If a child holds the wheel of this flywheel toy, one gear has to slip before teeth strip. It is driven at a third of the speed by a 10-tooth pinion, module 0.5 and 20°, shifted out by 0.3, on a rod 10 mm away. It sits on the hub of the output pinion: 5.8 mm across, 1.7 mm long, with ten V notches 36° apart, 0.25 mm deep, about 0.6 mm wide, with 36° ramps. On one side the output teeth, 6.3 mm across, keep it in place, and on the other a fixed pad of 4.2 mm radius, with 0.15 mm of play. It carries 1.5 mN m in normal running at about 300 rpm, and must slip at about 7.5 mN m in either direction, again and again. Annual quantity is 100,000.

Gear and clutch are one acetal moulding, 1.7 mm thick like the hub, because acetal springs back and slides well. It has 30 teeth, and its 5.9 mm bore rides on the hub, so slipping doesn't disturb the mesh.

Two curved fingers, 0.9 mm thick, reach about 105° round the hub and end in blunt noses that fit the notches. They are mirror images: whichever way the load comes, one is pushed and the other pulled, so the slip torque is the same. The noses are moulded 0.05 mm deeper than the notches, which keeps them seated.

To slip, a nose lifts 0.3 mm. On a straight finger 8 mm long that alone would strain the root by about 1.5 × 0.9 × 0.3 / 8² = 0.6%. But the hub also drags the nose along, and on the finger that is pushed this bends the root the same way. With the finger's curve and a friction of 0.2, its nose takes about 0.7 N outward and 0.75 N along, each some 4.1 mm off the root: 6 N mm in all. On a section of 1.7 × 0.9² / 6 = 0.23 mm³ that is 26 MPa, or about 1% strain in acetal of 2,700 MPa. The root's corners raise this, so they are rounded; torque and life have to be tested.

The gate's mark is sunk 0.5 mm into the back, outside the pad.

The model, in build123d:

```python
"""Safety gear. Its bore rides on the pinion's hub. Two curved fingers, mirror images, catch in the notches and ratchet either way at 7.5 mN m when the wheel is held."""

from math import acos, cos, degrees, pi, radians, sin, tan
from build123d import *

DRAFT = 0.7
GATE_WELL, GATE_WELL_RIM, GATE_WELL_DRAFT = 0.5, 0.3, 20  # a pin gate on a face that seats or runs is sunk so deep
MODULE, PRESSURE_ANGLE, SHIFT, BACKLASH = 0.5, 20, 0.3, 0.1  # the backlash comes off the wheels' teeth
PINION_TEETH = 10
GEAR_TEETH = 30
GEAR_W = 1.7
ROD_D = 2
GEAR_PLAY = 0.1
CLUTCH_HUB_R = 2.9
CLUTCH_ROOM_R = 5.6
CLUTCH_DEPTH = 0.25
CLUTCH_PRELOAD = 0.05
FINGER_R, FINGER_T, FINGER_ROOT_X, FINGER_BLEND, FINGER_NOSE_W, NOSE_BLEND = 3.9, 0.9, 1.5, 0.35, 1.3, 0.5
NOSE_ANGLE, NOSE_ROOM, CLUTCH_RAMP = -360 / PINION_TEETH, 26, 36  # degrees; each nose lies one notch past the gear's middle


def polar(radius, angle, centre=(0, 0)):
    return centre[0] + radius * cos(radians(angle)), centre[1] + radius * sin(radians(angle))


SAFETY_GEAR_GATE = ((0, CLUTCH_ROOM_R), 1)  # outside the pad that the gear runs against


def pad(plan, z0, z1, mode=Mode.ADD, draft=DRAFT, plane=Plane.XY):
    """Extrudes a sketch from z0 to z1; its sides lean in by the draft on the way."""
    way = plane.z_dir * (1 if z1 > z0 else -1)
    for face in (plane.offset(z0).location * plan).faces():
        solid = Solid.extrude(face, way * abs(z1 - z0))
        sides = [f for f in solid.faces() if abs(f.normal_at().dot(way)) < 0.5]
        add(solid.draft(sides, Plane(face.center(), z_dir=way), draft) if draft else solid, mode=mode)


def post(at, d, z0, z1, mode=Mode.ADD, draft=DRAFT, plane=Plane.XY):
    """A round boss or cored hole, d across at z0."""
    with BuildSketch() as plan, Locations(at):
        Circle(d / 2)
    pad(plan.sketch, z0, z1, mode, draft, plane)


def outline(corners):
    """A sketch through corners (x, y), rounded where they are (x, y, radius)."""
    with BuildSketch() as plan:
        with BuildLine():
            Polyline([c[:2] for c in corners], close=True)
        make_face()
        for x, y, radius in (c for c in corners if len(c) > 2 and c[2]):
            fillet(plan.vertices().sort_by_distance((x, y, 0))[0], radius)
    return plan.sketch


def gate_well(at, gate_d, face):
    """The gate's scar lies below the face, which looks toward -z."""
    post(at, gate_d + 2 * GATE_WELL_RIM, face, face + GATE_WELL, Mode.SUBTRACT, GATE_WELL_DRAFT)


def tooth_half_angle(teeth, shift, radius):
    """Half the angle that an involute tooth takes at that radius, in radians."""
    nominal = radians(PRESSURE_ANGLE)
    here = acos(min(MODULE * teeth / 2 * cos(nominal) / radius, 1))
    thinning = 0 if teeth == PINION_TEETH else BACKLASH
    return (pi / 2 + 2 * shift * tan(nominal) - thinning / MODULE) / teeth + tan(nominal) - nominal - tan(here) + here


def gear_outline(teeth):
    """Involute spur teeth; pinions are shifted out, and their wheels in by as much."""
    shift = SHIFT if teeth == PINION_TEETH else -SHIFT
    root, tip = MODULE * (teeth / 2 - 1.25 + shift), MODULE * (teeth / 2 + 1 + shift)
    start = max(root, MODULE * teeth / 2 * cos(radians(PRESSURE_ANGLE)))

    def spot(tooth, side, radius):
        return polar(radius, tooth * 360 / teeth + side * degrees(tooth_half_angle(teeth, shift, radius)))

    with BuildLine() as tooth:
        for side in (-1, 1):
            ThreePointArc([spot(0, side, r) for r in (start, (start + tip) / 2, tip)])
            if start > root:
                Line(spot(0, side, root), spot(0, side, start))
        Line(spot(0, -1, tip), spot(0, 1, tip))
        Line(spot(0, 1, root), spot(1, -1, root))
    return Face(Wire([edge.rotate(Axis.Z, k * 360 / teeth) for k in range(teeth) for edge in tooth.edges()]))


def clutch_nose(tip, angle):
    """A blunt point that looks at the axis from that angle, with its stem out to a finger."""
    half, stem = FINGER_NOSE_W / 2, FINGER_R + FINGER_T / 2
    shoulder = tip + half * tan(radians(CLUTCH_RAMP))
    return Rot(0, 0, angle) * outline([(tip, 0), (shoulder, -half), (stem, -half), (stem, half), (shoulder, half)])


def sector(inner, outer, start, end):
    with BuildSketch() as plan:
        with BuildLine():
            for radius in (inner, outer):
                CenterArc((0, 0), radius, start, end - start)
            for angle in (start, end):
                Line(polar(inner, angle), polar(outer, angle))
        make_face()
    return plan.sketch


tip, half = CLUTCH_HUB_R - CLUTCH_DEPTH - CLUTCH_PRELOAD, FINGER_NOSE_W / 2
with BuildSketch() as finger:
    Circle(FINGER_R + FINGER_T)
    Circle(FINGER_R, mode=Mode.SUBTRACT)
    with Locations(Location(polar(half, NOSE_ANGLE - 90), NOSE_ANGLE)):
        Rectangle(2 * CLUTCH_ROOM_R, CLUTCH_ROOM_R, align=(Align.CENTER, Align.MIN), mode=Mode.INTERSECT)
    add(clutch_nose(tip, NOSE_ANGLE))
with BuildSketch() as window:
    add(sector(ROD_D / 2, CLUTCH_ROOM_R, NOSE_ANGLE - NOSE_ROOM, 90))
    Rectangle(FINGER_ROOT_X, CLUTCH_ROOM_R, align=Align.MIN, mode=Mode.SUBTRACT)
    add(finger.sketch, mode=Mode.SUBTRACT)
    fillet(window.vertices().filter_by(lambda v: v.Y > CLUTCH_HUB_R), FINGER_BLEND)
    fillet(window.vertices().sort_by_distance((*polar(half, NOSE_ANGLE + 90, polar(FINGER_R, NOSE_ANGLE)), 0))[0], NOSE_BLEND)
    mirror(about=Plane.YZ)
with BuildPart() as gear:
    with BuildSketch() as plan:
        add(gear_outline(GEAR_TEETH))
        Circle(CLUTCH_HUB_R + GEAR_PLAY / 2, mode=Mode.SUBTRACT)
        add(window.sketch, mode=Mode.SUBTRACT)
        for nose in (NOSE_ANGLE, 180 - NOSE_ANGLE):
            add(clutch_nose(tip, nose))
    pad(plan.sketch, 0, -GEAR_W, draft=0)
    gate_well(*SAFETY_GEAR_GATE, -GEAR_W)

result = gear.part
```
